- Under the top of a plug-in box, this piece joins the latch outside to two hook bars inside. It holds the latch down and slides 7.5 mm forward with it.
- Datum: midpoint between the latch's two bosses, at rest; depths from the ceiling.
- Bosses: 8 mm, 120 mm apart, in 9 mm wide slots, ending 0.4 mm deep. Each takes a 3.9 mm tapping screw from below.
- Hook bars: 4 mm thick, 3.5 mm left and 48 mm right. Notches in their tops run from 2.35 to 12.15 mm behind, 3.6 mm deep.
- Fixed ears, 14 mm wide, 28 mm left and 35 mm right: rear faces 2 mm in front, running forward.
- Two return springs, 6.4 mm inside and 23.5 mm long at rest, push on the front wall, 31 mm in front.
- Room: a bracket 4 mm deep below the ceiling, a moulding 12.5 mm behind.
- Load: 360 N upwards on the bosses.
- 3,000 a year.

One folded strip can do all three jobs: hold the latch, draw the bars and carry the springs. It is laser-cut from 3 mm S355, folded to a U and zinc plated. At 3 mm its web clears the bracket below by 0.6 mm.

- **Latch:** two screws pull the web against the bosses. If one boss took all 360 N across its 9 mm slot, bending would be 360 × 9 / 4 / 23 = 35 MPa.
- **Bars:** 4.4 mm slots from the front leave 9.5 mm of web, which lies in each 9.8 mm notch. The bars follow with 0.3 mm of play.
- **Ears:** cut-outs 16 mm wide reach 6 mm behind the bosses. At full travel 0.5 mm is left to the ears.
- **Springs:** each side flange ends in a 5 × 3 mm prong, 5.8 mm across its corners, inside the 6.4 mm coil. Its tip stops 1 mm short of the front wall at full travel.

The model, in OpenSCAD:

```openscad
// Interlock slider. The datum between the bosses lies at x = 0, y = -70.5,
// and the ceiling at z = 106.5; the front is towards -y.

$fn = 96;

SIDES = [-1, 1];
DEPTH = 206;
HEIGHT = 108;
SHEET = 1.5;
END = DEPTH / 2;
CEILING = HEIGHT - SHEET;
PITCH = 29;
RAIL_X = -10.5;
FIXING_X = 60;
LATCH_SCREW_Y = -70.5;
LATCH_TRAVEL = 7.5;
BARS_X = [-14, 37.5];
BAR_T = 4;
BAR_NOTCH = [-68, -58.5];
SLIDER_Z = CEILING - 0.4;
PRONG_X = 75;
PRONG_Z = 95.7;
PRONG_ROOT = -78;
SHAFT_X = -16.5;
STACK = 2.5 * PITCH;
CAM_T = 3;
EARS_X = [-22, 41];
EAR_W = 14;

side = PRONG_X + CAM_T / 2;
under = SLIDER_Z - CAM_T;
tip = SHEET - END + LATCH_TRAVEL + 1;
bend = 1.5 * CAM_T;  // inside radius
eps = 0.01;

module rounded(size, r) {
    offset(r = r) offset(delta = -r) square(size, center = true);
}

// Upright outline with its two top corners rounded.
module arch(half, bottom, top, r) {
    hull() {
        translate([-half, bottom]) square([2 * half, top - r - bottom]);
        for (s = SIDES)
            translate([s * (half - r), top - r]) circle(r);
    }
}

// Sheet folded down at both ends.
module folded() {
    translate([0, BAR_NOTCH[1], 0])
        rotate([90, 0, 0])
            linear_extrude(BAR_NOTCH[1] - PRONG_ROOT)
                difference() {
                    arch(side, PRONG_Z - 5, SLIDER_Z, bend + CAM_T);
                    arch(side - CAM_T, PRONG_Z - 5 - eps, under, bend);
                }
}

// Cuts a flat outline through the top of the slider.
module through() {
    translate([0, 0, under - eps])
        linear_extrude(CAM_T + 2 * eps)
            children();
}

difference() {
    union() {
        folded();
        for (s = SIDES)  // prongs that carry the springs
            translate([s * PRONG_X, (tip + LATCH_SCREW_Y) / 2, PRONG_Z])
                rotate([90, 0, 90])
                    linear_extrude(CAM_T, center = true)
                        rounded([LATCH_SCREW_Y - tip, 5], 1.5);
    }
    through() {
        for (x = EARS_X)
            translate([SHAFT_X + x - RAIL_X, -STACK])
                rounded([EAR_W + 2, 2 * LATCH_TRAVEL + 1], 1);
        for (x = BARS_X)
            translate([x - RAIL_X, PRONG_ROOT])
                square([BAR_T + 0.4, 2 * (BAR_NOTCH[0] - PRONG_ROOT)], center = true);
        for (s = SIDES)
            translate([s * FIXING_X, LATCH_SCREW_Y]) circle(d = 4.2);
    }
}
```
